Two 5 mm side plates form the robot's trailing tail bar. Something has to hold them 20 mm apart at three points and tie them together there. The same part should serve all three.

At two points an M6 screw comes from each side, reaching 7 mm past the plate's inner face. At the third, M6 screws from each side also hold the roller stubs and reach 9.1 mm in. The stubs press on the plates' outer faces with an 18 mm foot. The plates have 6.6 mm holes. Other pieces between the plates leave a clear radius of 14 mm round each point.

The rollers press on the ground with about 50 N in all, and the bar bumps over kerbs and stair noses in the wet. A hundred robots are built a year with three of these in each, which makes 300 pieces a year.

The shortest answer to "hold apart and tie together" is a round bar with a thread in it, 20 mm long to match the gap. It is turned from 6061-T6 bar, tapped and parted off.

The M6 thread runs right through. Two blind threads would need room for their pilot holes, and the roller screws already reach 9.1 mm in from each side. With a through thread they stop 1.8 mm apart and cannot jam on a hole's bottom.

An 18 mm diameter puts the same ring of metal inside the plate as the roller stub has outside it, so the plate is clamped squarely between them. It also stays well within the 14 mm radius. Both ends have a 0.5 mm chamfer on the outer edge, and both mouths of the thread have a countersink 7 mm wide and 0.5 mm deep, so no burr keeps the plates from seating. The plates' holes clear the thread by only 0.3 mm all round, so a burr from tapping at a sharp mouth could be caught under a plate. The parted end gets its countersink after parting off. The shorter screws still reach 6.5 mm into the thread.

The part in build123d (millimetres):

```python
"""Tail spacer."""

from build123d import *

PITCH = {2.5: 0.45, 3: 0.5, 4: 0.7, 5: 0.8, 6: 1, 8: 1.25, 10: 1.5}
TAIL_GAP = 20
UNIT = {"x": Vector(1, 0, 0), "y": Vector(0, 1, 0), "z": Vector(0, 0, 1)}
PLANES = {"x": Plane.YZ, "y": Plane.XZ, "z": Plane.XY}


def way(axis):
    return UNIT[axis[1]] * (1 if axis[0] == "+" else -1)


def seats(axis, points, face):
    """A place for each point on the face that looks along axis ("+y"), with z out of the face."""
    flat = PLANES[axis[1]]
    return [Plane(flat.from_local_coords(p) + UNIT[axis[1]] * face, flat.x_dir, way(axis)).location for p in points]


def half_section(steps):
    """The half section through (diameter, z) corners."""
    with BuildSketch(Plane.XZ) as sketch:
        Polygon(*[(d / 2, z) for d, z in steps], align=None)
    return sketch.sketch


def turn(steps, mode=Mode.ADD):
    revolve(half_section(steps), Axis.Z, mode=mode)


def drill(steps, places):
    """Cuts a round hole of (diameter, depth) corners down from each place."""
    with BuildPart() as tool:
        turn([(0, -steps[0][1]), *[(d, -depth) for d, depth in steps], (0, -steps[-1][1])])
    add([place * tool.part for place in places], mode=Mode.SUBTRACT)


def tapped(m, axis, points, face, depth):
    """A blind thread, over a pilot hole two pitches deeper."""
    core = round(m - PITCH[m], 2)
    drill([(m, 0), (m, depth), (core, depth), (core, depth + 2 * PITCH[m])], seats(axis, points, face))


d = 18
length = TAIL_GAP
m = 6
depth = TAIL_GAP

with BuildPart() as bar:
    turn([(0, 0), (d - 1, 0), (d, 0.5), (d, length - 0.5), (d - 1, length), (0, length)])
    if 2 * depth >= length:
        drill([(m + 1, 0), (m, 0.5), (m, length - 0.5), (m + 1, length)], seats("+z", [(0, 0)], length))  # countersunk at both mouths
    else:
        tapped(m, "+z", [(0, 0)], length, depth)
        tapped(m, "-z", [(0, 0)], 0, depth)

result = bar.part
```
